We need a seal under the lid of the terminal box on a hired-out industrial robot. Fitters take the lid off on site, and dust and splashes (IP54) must stay out afterwards.

Take the centre of the box's opening as datum. The box's top is milled flat, 110 x 260 mm outside, round an opening of 66 x 176 mm. The lid's rim is also milled flat. It measures 106 x 256 mm outside with 8 mm corners, and its hollow is 86 x 184 mm with 10 mm corners. Four M6 screws pass through the lid at (±38, ±113) mm. Nothing depends on the lid's exact height. There may be traces of grease. We build 400 robots a year, each with one such lid.

Both faces are milled, so the seal has little unevenness to fill. A thin sheet is enough: 0.5 mm reinforced nitrile, which stands grease and is squeezed to about 0.4 mm. Thick soft rubber would let the lid bow between screws that are 226 mm apart.

The frame follows the lid's rim, 106 x 256 mm outside and 86 x 184 mm inside. Nothing then shows outside the lid or hangs into its hollow. The narrowest band is 10 mm, along the long sides. The ends are 36 mm wide and take the screws.

Four 6.6 mm holes clear the M6 screws, which also keep the gasket in place while the lid goes on. At least 11 mm of rubber is left outside each hole.

It is laser-cut from flat sheet, which needs no cutting die for 400 a year.

The model, in CadQuery:

```python
"""Lid gasket, lying on z = 0. The centre of the box's opening is at x = -495, y = 0, since x is measured from the robot's swivel axis."""

import cadquery as cq

CLEAR = {4: 4.5, 5: 5.5, 6: 6.6, 8: 9, 10: 11, 12: 13.5, 16: 17.5, 20: 22}
GASKET = 0.5
BOX_BACK = -550
BOX_FRONT = -440
BOX_HALF = 130
LID_SCREWS = [(x, j * 113) for x in (-533, -457) for j in (1, -1)]


def oblong(a0, a1, b0, b1, r):
    """A plate as thick as the gasket, from (a0, b0) to (a1, b1), with corners of radius r."""
    return (
        cq.Workplane("XY")
        .center((a0 + a1) / 2, (b0 + b1) / 2)
        .rect(a1 - a0, b1 - b0)
        .extrude(GASKET)
        .edges("|Z")
        .fillet(r)
    )


outside = oblong(BOX_BACK + 2, BOX_FRONT - 2, 2 - BOX_HALF, BOX_HALF - 2, 8)
inside = oblong(BOX_BACK + 12, BOX_FRONT - 12, -92, 92, 10)
holes = cq.Workplane("XY").pushPoints(LID_SCREWS).circle(CLEAR[6] / 2).extrude(GASKET)

result = outside.cut(inside).cut(holes)
```
